- Insulates a transformer's laminated core from one of the steel channels that clamp its yokes. The core is earthed at a single point, so a second contact would let current circulate.
- Datum: the middle of the channel's flat web, which is 1,020 mm long and 140 mm high.
- The core's outermost iron is 720 mm long, centred on the datum. At the three limbs it runs on past the channel's edge on the coil side.
- Clamping studs pass through 22 mm holes in the channel, 420 mm to each side of the datum.
- Voltage across it: at most that of one turn, 11.55 V.
- Steady squeeze from the studs, for life.
- Dried in an oven, then in hot mineral oil.
- 1,200 a year, four to a transformer.

With only 11.55 V to hold off, the liner's task is to stay whole between two steel faces. Pressboard suits that: it stands the drying oven, soaks up the oil and keeps its place under a steady squeeze. The sheet is 1.5 mm thick.

It measures 770 × 140 mm. In length it reaches 25 mm beyond the iron at each end, so a liner laid a little off centre still covers it. In height it matches the channel, because the limbs run on past the channel's edge and would touch a corner left bare.

The stud holes begin 24 mm beyond its ends. It therefore needs no holes, and there is no bare spot in the clamped area.

A plain rectangle fits all four places either way round, and one simple die cuts the 1,200 a year.

The model, in CadQuery:

```python
"""Clamp liner."""

import cadquery as cq

LIMB_PITCH = 310
PACKETS = ((150, 170), (130, 210), (100, 234))  # strip width, and the stack out to that packet
LIMB_W = PACKETS[0][0]
LINER_T = 1.5
CLAMP_H = 140

liner = cq.Workplane("XY").box(2 * LIMB_PITCH + LIMB_W, LINER_T, CLAMP_H)

result = liner
```
